A small spacer, but it sets the air gap of a holding brake. It sits on a wheel's fixed axle, between the inboard bearing and the leg, and doesn't turn.

From the wheel's centre, the bearing's inner ring ends at 30 mm and the leg's face is at 62. The inner ring is 17 inside and 22.8 outside. The axle between is 16.76 across, with a 17 mm journal under the bearing. The brake's body is screwed to the leg and surrounds the spacer with a 22 mm bore; its other half turns with the wheel. The gap between the halves must be 0.3 mm, and other parts use up some of its tolerance too.

A skidding wheel pushes along the axle with 400 N. Indoor use, 400 pieces a year.

Only the length matters here, so I put the care into the two end faces. The sleeve is 32 mm long, and each face is held within a band of 0.03 mm, a tenth of the brake's gap. It is turned, bored and parted off, then faced to length in a second set-up.

Mild steel is enough: 400 N on an end face, 20.4 outside and 17.7 inside between its chamfers, is 5 MPa. It won't settle under that load and let the gap close.

The 17.1 bore slides freely over the axle and its journal. The 21 mm outside gives a broad face on the bearing's inner ring alone, and stays 0.33 clear of the brake's bore even when the sleeve rests on the axle. Chamfers of 0.3 keep burrs off the faces. The ends are alike, so it fits either way round. It is blackened, which adds next to nothing to the length.

The part in build123d (millimetres):

```python
"""Axle sleeve."""

from build123d import *

B6003 = (17, 35, 10, 22.8)
LEG_IN = 62
INNER_SEAT = 20
SLEEVE_D = 21


def profile(steps):
    """The (radius, z) corners of a turned section given as (diameter, z) or (diameter, z, chamfer)."""
    corners, out = [Vector(s[0] / 2, s[1]) for s in steps], []
    for k, (step, p) in enumerate(zip(steps, corners)):
        ends = [p + (corners[j % len(steps)] - p).normalized() * step[2] for j in (k - 1, k + 1)] if len(step) > 2 else [p]
        out += [(q.X, q.Y) for q in ends]
    return out


def section(steps):
    with BuildSketch(Plane.XZ) as half:
        Polygon(*profile(steps), align=None)
    return half.sketch


JOURNAL_END = INNER_SEAT + B6003[2]
AXLE_SLEEVE = [(B6003[0] + 0.1, JOURNAL_END, 0.3), (SLEEVE_D, JOURNAL_END, 0.3), (SLEEVE_D, LEG_IN, 0.3), (B6003[0] + 0.1, LEG_IN, 0.3)]

with BuildPart() as sleeve:
    revolve(section(AXLE_SLEEVE), Axis.Z)

result = sleeve.part
```
